A welded pedestal carries a heavy robot arm. This piece is one of its two opposite outer walls. Datum: middle of the wall's lower edge, x along the wall, z up.

- Top plate: 1,110 mm square, flush with the wall's outer face; its underside is at z = 371 mm.
- Feet: 220 mm square plates under the wall, centred at x = ±537 mm.
- Two side walls butt against the inner face, from x = ±476 to ±495 mm, over the full height.
- Two upright gussets, 19 mm thick, stand on the outer face at x = ±485 mm.
- Load: up to 34 kN up or down from the top plate, possibly in the middle.
- All joints to neighbours are welded.
- Indoors, on a hall floor; keep the mass down.
- 3,000 a year.

The wall is a flat profile with no fits, so I plasma-cut it from 19.05 mm S235, which welds without preheating. It is 1,110 mm long at the top, to match the plate, and 1,260 mm at the bottom, so that the load runs out over the feet.

An opening 195 mm high, 860 mm wide at the floor and 690 mm at its head, saves about 23 kg. It leaves a bridge 176 mm deep. With 34 kN in the middle of 690 mm the moment is 5.9 kN m, and 19.05 × 176²/6 = 98,000 mm³ gives 60 MPa. The upper corners of the opening have a 20 mm radius against cracks.

Two 8.5 mm holes hold the plate while its edges are broken. They lie at x = ±485 mm, where the gussets cover them.

The model, in CadQuery:

```python
"""Pedestal front, drawn lying on its inner face: Y is the brief's z, and Z runs through the plate to its outer face."""

import cadquery as cq

PEDESTAL, PEDESTAL_HIGH, PEDESTAL_TOP, PEDESTAL_WALL = 1110, 420, 31.75, 19.05
PEDESTAL_FACED = 2  # the seats of the base are milled so deep after welding
WALL_HIGH = PEDESTAL_HIGH + PEDESTAL_FACED - PEDESTAL_TOP - PEDESTAL_WALL
WALL_FLARE, SIDE_INSET, ARCH_FOOT, ARCH_HEAD, ARCH_HIGH = 75, 60, 430, 345, 195


def arch(half_top, half_foot):
    return [(-half_foot, 0), (-ARCH_FOOT, 0), (-ARCH_HEAD, ARCH_HIGH), (ARCH_HEAD, ARCH_HIGH), (ARCH_FOOT, 0), (half_foot, 0), (half_top, WALL_HIGH), (-half_top, WALL_HIGH)]


SIDE_HALF = PEDESTAL / 2 - PEDESTAL_WALL
FRONT_WALL = arch(PEDESTAL / 2, PEDESTAL / 2 + WALL_FLARE)
WALL_TOOLING = [(side * (SIDE_HALF - SIDE_INSET + PEDESTAL_WALL / 2), WALL_HIGH - 22) for side in (1, -1)]

wall = (
    cq.Workplane("XY")
    .polyline(FRONT_WALL)
    .close()
    .extrude(PEDESTAL_WALL)
    # head corners of the arch
    .edges("|Z")
    .filter(lambda e: abs(e.Center().y - ARCH_HIGH) < 1)
    .fillet(20)
    # tooling holes
    .faces(">Z")
    .workplane(origin=(0, 0, 0))
    .pushPoints(WALL_TOOLING)
    .hole(8.5)
)

result = wall
```
